Between the gas chamber of a cutting head and its ceramic nozzle insulator we need a holder. It passes beam and gas at 25 bar, and carries the contact for height sensing. Hot spatter reaches it.

Depths are from the chamber's underside.
- Chamber: M30 x 1 thread 12 deep, sealed by an O-ring 31 x 1.5 in its own recess.
- Insulator: 30 across, bore 11, upper face at 29, sealed by an O-ring 13 x 1.5. Its contact pad is 12 from the axis. Opposite, also at 12, is a hole for a 2 x 8 mm pin, entering by 3.
- A ring nut, M34 x 1, clamps the insulator. Its upper edge is at 21.
- Spring contact: sleeve 3 x 15, free length 18.5, to work at 17.
- Cable socket: M6 x 0.5, sideways on the pad's side. Its 4 mm stem ends 8.5 past its seat.

200 a year.

It is round about one axis, so I turn it from bar in two chuckings. Only the holes for the sensing parts and two spanner flats are milled. Stainless 303 machines well and withstands hot spatter; it is passivated.

A 40 mm shoulder closes on the chamber's O-ring. Gas over that seal pulls with 2.5 MPa x π/4 x 34² = 2270 N. The weakest section is the neck under the M30 thread, 28.4 outside and 16 inside: 2270 / 430 mm² = 5 MPa.

Inside, a cone leads from 22 mm down to the insulator's 11 mm bore. The contact's and the pin's holes lie outside the lower O-ring's 16.2 mm recess, so neither sees gas pressure.

The socket's axis is at depth 10. From the underside of its stem to the insulator is 29 - 10 - 2 = 17 mm, which compresses the contact by 1.5. A flat 19 mm from the axis seats the socket, so its stem reaches across the contact.

A plain round holder would give a spanner no grip, and undoing the ring nut turns it the way that unscrews it from the chamber. So it has two flats, 36 mm across and parallel to the socket's axis, milled from depth 6 to depth 20. The spanner slides on from the side opposite the socket; the shoulder above the flats stays round for the O-ring.

The model, in OpenSCAD:

```openscad
// Nozzle holder. z runs up from the nozzle's tip; the chamber's underside is at z = 51, so a depth in the brief is 51 - z.

$fn = 96;
eps = 0.01;

PX = [0, 90, 0];  // turns a hole from +z to +x
PZ = [0, 0, 0];
CERAMIC_TOP = 22;
HOLDER_TOP = 51;
CONTACT_X = -12;
SENSOR_SOCKET_AT = [-19, 0, 41];
CLOCK_PIN = [-CONTACT_X, 0, CERAMIC_TOP];  // keeps the ceramic ring's pad under the contact pin
CLOCK_PIN_D = 2;
CLOCK_PIN_L = 8;
CLOCK_PIN_OUT = 3;
NOZZLE_SEAL = [13, 1.5];  // bore, cord
SQUEEZED = 0.75;
FLATS = 36;  // across the spanner flats
FLATS_Z = [31, 45];  // between the ring nut and the round shoulder

low = CERAMIC_TOP;
top = HOLDER_TOP;
nut_thread = [[32.6, low], [34, low + 0.7], [34, low + 7], [32.4, low + 7], [32.4, low + 9]];  // M34 x 1 and its relief
stud = [[28.4, top], [28.4, top + 2], [30, top + 2], [30, top + 9.3], [28.6, top + 10]];  // M30 x 1

// A hole that opens at a point and runs the given way.
module hole(at, way, d, depth) {
    translate(at)
        rotate(way)
            translate([0, 0, -eps])
                cylinder(d = d, h = depth + eps);
}

// The recess about z for an O-ring that holds pressure from within.
module seal_seat(seal, z) {
    hole([0, 0, z], PZ, seal[0] + 2 * seal[1] + 0.2, SQUEEZED * seal[1]);
}

// A piece turned about z; the outline's corners are [diameter, z].
module turned(outline) {
    rotate_extrude()
        polygon([for (corner = outline) [corner[0] / 2, corner[1]]]);
}

module holder() {
    difference() {
        turned(concat(
            [[11, low]],
            nut_thread,
            [[39, low + 9], [40, low + 9.5], [40, top]],
            stud,
            [[22, top + 10], [11, top - 5]]
        ));
        seal_seat(NOZZLE_SEAL, low);
        hole([CONTACT_X, 0, low], PZ, 3.1, SENSOR_SOCKET_AT[2] - low);  // contact pin and sensor socket
        hole(CLOCK_PIN, PZ, CLOCK_PIN_D, CLOCK_PIN_L - CLOCK_PIN_OUT);
        hole(SENSOR_SOCKET_AT - [2, 0, 0], PX, 10, 2);
        hole(SENSOR_SOCKET_AT, PX, 6, 4.5);
        hole(SENSOR_SOCKET_AT, PX, 5.5, 9.5);
        for (s = [-1, 1])  // spanner flats
            translate([0, s * (FLATS / 2 + 5), FLATS_Z[0] - eps])
                linear_extrude(FLATS_Z[1] - FLATS_Z[0] + eps)
                    square([50, 10], center = true);
    }
}

holder();
```
